In the telescopic prop of a wearable chair, this piece joins the upper ends of two 10 mm guide rods and hangs them from a lead screw midway between them. The rods stand 17 mm either side of the screw's axis and have M4 threads in their ends; the screw's 6 mm journal carries a 626 ball bearing, 19 mm across and 6 mm thick, held by a nut above it. Seated load pushes the rods up against the bearing with an estimated 210 N, while the lifted leg hangs the other way. It must pass an opening 50 mm wide and 30 mm deep, indoors; ten are needed a year.

The opening sets the outline: 45 x 26 mm leaves 2.5 mm at each end and 2 mm at each side. I mill it from 6061-T6, 10 mm thick, since the bearing needs an accurate round seat.

The seat is 6 mm deep from the top, over a 16 mm through hole. The ledge left below it pushes up on the bearing's outer ring when the wearer sits, at 210 N / 82 mm² = 2.6 MPa. For the hanging leg, two M4 holes beside the seat take screws whose heads lap over the ring.

Countersunk holes at 17 mm let the rod screws lie flush. Beside the bearing only 3.5 mm of metal remains on each side. Counting just those two walls, the bending is 210 × 34 / 4 / 117 mm³ = 15 MPa, so the narrow outline is strong enough.

CAD program (CadQuery, mm):

```python
"""Yoke."""

import math
import cadquery as cq

OUTER, INNER = 1, -1
SIDES = (OUTER, INNER)
CLEAR = {2: 2.4, 3: 3.4, 4: 4.5, 5: 5.5, 6: 6.6}
SINK = {3: 6.8, 4: 9.0}  # countersinks for ISO 10642
LEAD_IN = 0.3
BEARING_PRESS = 0.01
BEARING = (6, 19, 6)  # 626
COUPLING_ROOM = 16
PROP_ROD_X = 17
YOKE, RETAINER_R, RETAINER_ANGLE = (45, 26, 10), 12.6, 50  # the prop's screw hangs from the bearing in it


def sin(angle):
    return math.sin(math.radians(angle))


def cos(angle):
    return math.cos(math.radians(angle))


def polar(radius, angle):
    """(u, v) at that angle from v toward u."""
    return radius * sin(angle), radius * cos(angle)


PROP_RODS = [(side * PROP_ROD_X, 0) for side in SIDES]
RETAINERS = [polar(side * RETAINER_R, RETAINER_ANGLE) for side in SIDES]


def seat_hole(part, diameter, places, depth=None):
    """Reamed or bored holes with a lead-in."""
    return part.pushPoints(places).cskHole(diameter, diameter + 2 * LEAD_IN, 90, depth)


yoke = (
    cq.Workplane("XY")
    .rect(YOKE[0], YOKE[1])
    .extrude(-YOKE[2])
    .edges("|Z")
    .fillet(5)
    .faces(">Z")
    .workplane(origin=(0, 0, 0))
    .pushPoints([(0, 0)])
    .hole(COUPLING_ROOM)
)
yoke = seat_hole(yoke, BEARING[1] - BEARING_PRESS, [(0, 0)], depth=BEARING[2])
yoke = (
    yoke.pushPoints(PROP_RODS)
    .cskHole(CLEAR[4], SINK[4], 90)
    .pushPoints(RETAINERS)
    .hole(4)
)

result = yoke
```
